The corner legs of a cutting gantry's frame hold up the guide beams and take the cross frames that join both sides.

- Above: a beam 100 mm wide, its underside 570 mm over the floor. Leg and beam must be flush on the inside.
- Below: a 90 mm square foot plate, its top 76 mm over the floor.
- Inside: the cross frame's end plate, 80 mm wide, is pulled against the leg by two M10 bolts. They stand 430 mm over the floor, 20 mm to each side of the leg's middle, in welded sleeves of 20 mm outside diameter that pass right through.
- Loads: 1.2 kN downward, and 540 N along the beam at the top when the bridge brakes.
- Welded and powder coated; 240 a year.

Stiffness along the beam decides the section, as the downward load is small. An 80 x 80 x 5 mm S235 tube matches the cross frame's end plate, stays within the 100 mm beam and leaves 5 mm of the foot plate all round for the weld.

If a single leg took the whole 540 N on its 494 mm length, its top would move less than 0.1 mm.

The length is simply the distance from foot plate to beam, so two square saw cuts finish the outline. Two 20 mm holes go through both walls, 354 mm above the lower end and 40 mm apart. They take the sleeves, without which tightened M10 bolts would draw the walls in. The holes are drilled in a jig, because they must meet those of the cross frame.

The part in FreeCAD (millimetres):

```python
"""End leg. Its lower end is z = 0, 76 mm over the floor; y runs along the beam."""

import FreeCAD as App
import Part
from FreeCAD import Vector

RIGHT = Vector(1, 0, 0)
BOTH = (1, -1)
SIDE_TUBE = (100, 80, 5, 8)
LEG_TUBE = (80, 80, 5, 8)
CRUSH_D = 20
FRAME_TOP = 650
SIDE_Z = FRAME_TOP - SIDE_TUBE[1] / 2
FOOT_PLATE_T = 16
FOOT_PLATE_Z = 60
LEG_Z = FOOT_PLATE_Z + FOOT_PLATE_T
LEG_LENGTH = FRAME_TOP - SIDE_TUBE[1] - LEG_Z
FRAME_BOLT_Y, FRAME_BOLT_Z = 20, (SIDE_Z, 430)


def holes(piece, d, depth, way, points):
    """Holes in the piece, from points on a face that looks that way."""
    return piece.cut([Part.makeCylinder(d / 2, depth, Vector(*p), way * -1) for p in points])


def rounded_bar(w, h, r, length):
    bar = Part.makeBox(w, h, length, Vector(-w / 2, -h / 2, 0))
    return bar.makeFillet(r, [e for e in bar.Edges if e.BoundBox.ZLength > length / 2])


def upright_tube(size, length):
    w, h, wall, r = size
    outside = rounded_bar(w, h, r, length)
    inside = rounded_bar(w - 2 * wall, h - 2 * wall, r - wall, length)
    return outside.cut(inside)


leg = upright_tube(LEG_TUBE, LEG_LENGTH)
leg = holes(leg, CRUSH_D, LEG_TUBE[0], RIGHT, [(LEG_TUBE[0] / 2, side * FRAME_BOLT_Y, FRAME_BOLT_Z[1] - LEG_Z) for side in BOTH])

result = leg
Part.show(result)
```
